- Right wall of a tipping skip that holds 800 kg of soil or rubble.
- Datum: the skip's hinge on the middle plane, x to the rear, z up, skip level.
- Floor at z -136 from x 250 to 858. The front wall rises to (-229, 378), the back wall to (957, 545). Their sheet is cut to fit this wall.
- A 6 mm rail runs along the outside below floor level, its inner face 290 mm from the middle plane. It needs about 20 mm between itself and this wall.
- A 58 mm pivot housing crosses at (141, -152).
- The shovel's crank turns 315 mm from the middle plane.
- A removable spill guard fixes inside the rim with three M8 bolts.
- Needed: 150 a year. Wet, abrasive loads.

Volume wants a wide skip, and the rail wants a narrow one. So the wall steps: its outer face is 270 mm from the middle at the floor and 298 at the rim, both inside the crank's 315. The step goes out 28 mm over 70 mm of height. Its two folds also stiffen a panel about 1.2 m long against the load's side pressure.

It is 3 mm S235, laser cut and folded, then welded to the floor and end walls. The sheet runs 5 to 7 mm below the floor and 8 to 10 mm past the end walls at the rim, which leaves a ledge for fillet welds from outside.

The rim rises 8° to the rear, in line with the tops of the end walls. Three 9 mm holes, 20 mm below it, take the spill guard. The pivot housing cuts a round notch in the bottom edge, where it is welded in.

CAD program (CadQuery, mm):

```python
"""Skip side right."""

import math
import cadquery as cq

CLEAR = {3: 3.4, 6: 6.6, 8: 9, 10: 11, 12: 13.5, 16: 17.5, 20: 22}  # clearance holes
FIT_UP = 0.3  # play of a boss in the hole that it is welded into
SKIP_T, RIM_SLOPE, RIM_Y, SKIP_Y = 3, 8, 298, 270
RIM, JOGGLE = 408, (262, 192)  # heights square to the rim
SIDE_FRONT, SIDE_BACK = (-182, -114, -76), (1034, 996, 974)  # the side's edges at the rim and the joggle
SIDE_FOOT = [(38, -31, 60), (103, -91, 20), (125, -141), (872, -143, 30)]
SHOVEL_PIN = (141, -152)
SPILL_BOLTS = [(p, 388) for p in (430, 640, 850)]
HOUSING_D = 58


def heading(a, b):
    return math.degrees(math.atan2(b[1] - a[1], b[0] - a[0]))


def turn_at(path, k):
    return (heading(path[k], path[k + 1]) - heading(path[k - 1], path[k]) + 180) % 360 - 180 if 0 < k < len(path) - 1 else 0


def flanged(path, t, radius, spans, plane):
    """A folded sheet that lies to the left of a path, and whose edges run between the spans (from, to) given for each point of the path; radius is the bends' inside radius."""
    turns = [turn_at(path, k) for k in range(len(path))]
    setback = [(radius + t * (a > 0)) * math.tan(math.radians(abs(a) / 2)) for a in turns]
    sheet = cq.Workplane()
    for k, (a, b) in enumerate(zip(path, path[1:])):
        way, start, end = math.radians(heading(a, b)), setback[k], math.dist(a, b) - setback[k + 1]
        along = plane.xDir * math.cos(way) + plane.yDir * math.sin(way)
        across = plane.yDir * math.cos(way) - plane.xDir * math.sin(way)
        face = cq.Plane(origin=plane.toWorldCoords(a), xDir=along, normal=across * -1)
        (low_a, high_a), (low_b, high_b) = spans[k], spans[k + 1]
        panel = (
            cq.Workplane(face)
            .polyline([(start, low_a), (end, low_b), (end, high_b), (start, high_a)])
            .close()
            .extrude(-t)
        )
        sheet = sheet.union(panel)
        if turn := turns[k + 1]:
            edge = cq.Plane(origin=face.toWorldCoords((end, 0)), xDir=across, normal=along)
            axis = radius + t if turn > 0 else -radius
            bend = (
                cq.Workplane(edge)
                .polyline([(0, low_b), (t, low_b), (t, high_b), (0, high_b)])
                .close()
                .revolve(abs(turn), (axis, 0, 0), (axis, math.copysign(1, turn), 0))
            )
            sheet = sheet.union(bend)
    return sheet


def from_rim(point):
    """Along and square to the rim, to along and square to the floor."""
    c, s = math.cos(math.radians(RIM_SLOPE)), math.sin(math.radians(RIM_SLOPE))
    return (point[0] * c - point[1] * s, point[0] * s + point[1] * c)


RIM_PLANE = cq.Plane(
    origin=(0, 0, 0),
    xDir=(0, 1, 0),
    normal=(math.cos(math.radians(RIM_SLOPE)), 0, math.sin(math.radians(RIM_SLOPE))),
)

low = JOGGLE[1] - 20
path = [(SKIP_Y, low), (SKIP_Y, JOGGLE[1]), (RIM_Y, JOGGLE[0]), (RIM_Y, RIM)]
spans = [(SIDE_FRONT[2] + 12, SIDE_BACK[2] - 6), *list(zip(SIDE_FRONT, SIDE_BACK))[::-1]]
outline = [from_rim((spans[0][0], low)), *[corner[:2] for corner in SIDE_FOOT], from_rim((spans[0][1], low))]

foot = cq.Workplane("XZ", origin=(0, SKIP_Y, 0)).polyline(outline).close().extrude(SKIP_T)
for x, z, *radius in SIDE_FOOT:
    if radius:
        corner = cq.selectors.NearestToPointSelector((x, SKIP_Y - SKIP_T / 2, z))
        foot = foot.edges(corner).fillet(radius[0])

housing = (
    cq.Workplane("XZ", origin=(SHOVEL_PIN[0], SKIP_Y, SHOVEL_PIN[1]))
    .circle((HOUSING_D + FIT_UP) / 2)
    .extrude(SKIP_T)
)
bolts = (
    cq.Workplane("XZ", origin=(0, RIM_Y, 0))
    .pushPoints([from_rim(p) for p in SPILL_BOLTS])
    .circle(CLEAR[8] / 2)
    .extrude(SKIP_T)
)

result = flanged(path, SKIP_T, SKIP_T, spans, RIM_PLANE).union(foot.cut(housing)).cut(bolts)
```
